A panel pressure gauge is joined to a thin gas line that is already brazed in place. Neither the gauge nor the line may turn while they are drawn together, so a loose piece has to do the turning. Datum: this piece's front face, toward the gauge.

- Gauge stem: male G1/8, reaching 6 mm in. The gauge's square shoulder stands 1 mm in front of the datum.
- Line end: a nipple with a collar 8.4 mm across and 4 mm high, and behind it a neck of 6 mm. A 1 mm copper gasket lies between collar and stem.
- Helium at up to 2.8 MPa, on a gasket 8 mm across.
- Reached with a spanner through the opened cabinet.
- One per unit, 1,200 a year.

This is a swivel nut: it screws onto the gauge and pulls the nipple's collar after it. I turn it from 14 mm hexagon brass, which gives the spanner its flats without milling.

It is 14 mm long. From the front, G1/8 is tapped 8.5 mm deep, and the core hole of 8.8 mm goes on to 11 mm. The collar passes through that core and lands on the 3 mm back wall. A 6.2 mm hole there lets the neck through and holds the collar by 1.1 mm all round.

The stack works out: the collar stands 4 mm off the floor and the gasket adds 1, so they meet the stem exactly 6 mm in. That is more than six turns of thread, while gas pushes with only 2.8 × 50 = 140 N. The copper gasket seals, so the thread stays dry.

The model, in CadQuery:

```python
"""Gauge union. Swivel nut, G1/8: it draws the nipple against the gauge's stem, while gauge and line stand still."""

import math
import cadquery as cq

EIGHTH = dict(d=9.73, pitch=0.907, core=8.8, tapped=8.5)  # G1/8


def core_depth(thread):
    return math.ceil(thread["tapped"] + 2 * thread["pitch"])


GAUGE_UNION = dict(long=14, flats=14, hole=6.2)


def hex_bar(flats, z0, z1):
    """Hexagon bar, chamfered at 30 degrees at both ends: a piece's first feature."""
    land, corner = flats / 2 - 0.25, 0.6 * flats
    drop = (corner - land) * math.tan(math.radians(30))
    turned = (
        cq.Workplane("XZ")
        .polyline([(0, z0), (land, z0), (corner, z0 + drop), (corner, z1 - drop), (land, z1), (0, z1)])
        .close()
        .revolve(360, (0, 0), (0, 1))
    )
    return (
        cq.Workplane("XY", origin=(0, 0, z0))
        .polygon(6, flats / math.cos(math.radians(30)))
        .extrude(z1 - z0)
        .intersect(turned)
    )


def pipe_thread(body, size):
    """A tapped port, drilled two pitches deeper."""
    return (
        body.faces(">Z").workplane().hole(size["d"], size["tapped"])
        .faces(">Z").workplane().hole(size["core"], core_depth(size))
    )


part = hex_bar(GAUGE_UNION["flats"], -GAUGE_UNION["long"], 0)
part = pipe_thread(part, EIGHTH)
result = part.faces(">Z").workplane().hole(GAUGE_UNION["hole"])
```
